- A pumped water sensor in a flooded nose must draw fresh water from outside the skin, not the water standing inside.
- Datum: nose tip on the vehicle's axis, given as (aft, up), all in the middle plane.
- Sensor inlet: a 14 mm round nose, 14 mm long, with a 7 mm bore. Its tip is at (221.3, 113.6), and its axis rises 7.5° toward the stern.
- Skin: a vertical 16 mm hole at 178 aft; the outer surface is 125 up there, the inner one 119.7.
- Nothing may stand out of the skin.
- Load: only the pump's slight suction. Sea water, 2 to 60 °C.
- The sensor is taken out now and then for calibration.
- 10 a year.

The passage turns nearly a right angle between two fixed points. Printed in nylon powder it is one piece without a joint to leak, and ten a year need no tool. Both limbs are straight and open, so loose powder can be blown out from each end.

The bore is 8 mm, wider than the sensor's 7 mm, so the duct doesn't throttle it. Over 57 mm it holds 2.9 mL, which the pump soon renews. The outside is 14 mm, giving 3 mm walls. At the bend a ball-shaped hollow of 9 mm joins the limbs.

The upright limb ends 121 mm up. That is just inside the skin's hole at its middle, with 1 mm of play all round at 20 °C, and 4 mm under the outer surface. At 60 °C the skin has grown about 1.2 mm forward there, but the hole's aft edge is 122 mm up and passes over the duct. The play is open to the flooded nose, though: it has 47 mm² against the bore's 50 mm², so left open it would let the pump draw standing water too. A ring of soft solid rubber, 30 Shore A, 14 mm inside, 26 mm outside and 4 mm thick, closes it: it is glued round the upright limb and bears on the skin's inner face all round the hole. That face falls nearly 5 mm toward the nose across the hole, so the ring sits on a printed ledge at the same slope, 16°, not square to the limb. The ledge is 3 mm under the face, which so presses the ring by 1 mm; at 60 °C the skin lifts by only 0.7 mm. The skin slides on from the front and meets the ring only in its last 4 mm. The ledge is just 17 mm across, so the ring's rim can bend away, and it pushes the duct down with about 40 N: 41 mm from the socket that makes 7 MPa in the limb, a sixth of the nylon's strength. At the sensor a socket 19 mm across and 12 mm deep, bored 14.3 mm, leaves 0.15 mm all round for sealant that can be cut for calibration. The sealant must set before the skin slides on: while it is soft, the ring's push can tilt the duct in that play and lower its mouth by 1.2 mm, more than the ring is pressed.

CAD program (CadQuery, mm):

```python
"""Intake duct. Leads water from the skin to the probe's inlet; Z runs aft along the probe.

The origin is on the probe's axis, 255 aft of the nose tip and 118 up; Y points up, square to that axis.
"""

import math
import cadquery as cq


def polar(r, angle):
    return r * math.cos(math.radians(angle)), r * math.sin(math.radians(angle))


NOSE_VENTS = ((95, 8), (178, 16), (520, 10), (545, 10))  # station, diameter
PROBE_TILT = 7.5
PROBE_FORE = (255, 118)
PROBE_NOSE_D, PROBE_NOSE, DUCT_D, DUCT_BORE, DUCT_TOP = 14, (-34, -20), 14, 8, 121  # the probe draws from the vent at 178
SKIN_INSIDE, SKIN_SLOPE = 119.7, 16  # the skin's inner face at that vent: height and slope
RING_T, RING_PRESS, LEDGE_D, LEDGE_T = 4, 1, 17, 2  # a soft rubber ring, glued on the ledge, closes the gap round the mouth


def along_probe(way, under=0):
    """(s, v) of a point on or under the probe's sloping axis."""
    points = PROBE_FORE, polar(way, PROBE_TILT), polar(under, PROBE_TILT - 90)
    return tuple(sum(values) for values in zip(*points))


DUCT_KNEE = (NOSE_VENTS[1][0] - PROBE_FORE[0]) / math.cos(math.radians(PROBE_TILT))  # along the probe

mouth = cq.Plane(origin=(0, 0, DUCT_KNEE), xDir=(1, 0, 0), normal=(0, *polar(1, PROBE_TILT)))
rise, (inlet, neck) = DUCT_TOP - along_probe(DUCT_KNEE)[1], PROBE_NOSE
ledge_v = SKIN_INSIDE - (RING_T - RING_PRESS) / math.cos(math.radians(SKIN_SLOPE))
ledge = cq.Plane(
    origin=mouth.toWorldCoords((0, 0, ledge_v - along_probe(DUCT_KNEE)[1])),
    xDir=(1, 0, 0),
    normal=(0, *polar(1, PROBE_TILT - SKIN_SLOPE)),
)  # lies along the skin


def bent_rod(d):
    """A rod from the inlet to the knee and up to the mouth, with a ball at the knee."""
    return (
        cq.Workplane("XY", origin=(0, 0, DUCT_KNEE))
        .circle(d / 2)
        .extrude(inlet - DUCT_KNEE)
        .union(cq.Workplane(mouth).sphere(d / 2 + 0.5))
        .union(cq.Workplane(mouth).circle(d / 2).extrude(rise))
    )


socket = cq.Workplane("XY", origin=(0, 0, inlet)).circle((PROBE_NOSE_D + 0.3) / 2).extrude(neck - inlet)

result = (
    cq.Workplane("XY", origin=(0, 0, inlet - 3))
    .circle((PROBE_NOSE_D + 5) / 2)
    .extrude(neck - 2 - (inlet - 3))
    .union(bent_rod(DUCT_D))
    .union(cq.Workplane(ledge).circle(LEDGE_D / 2).extrude(-LEDGE_T))
    .cut(bent_rod(DUCT_BORE))
    .cut(socket)
)
```
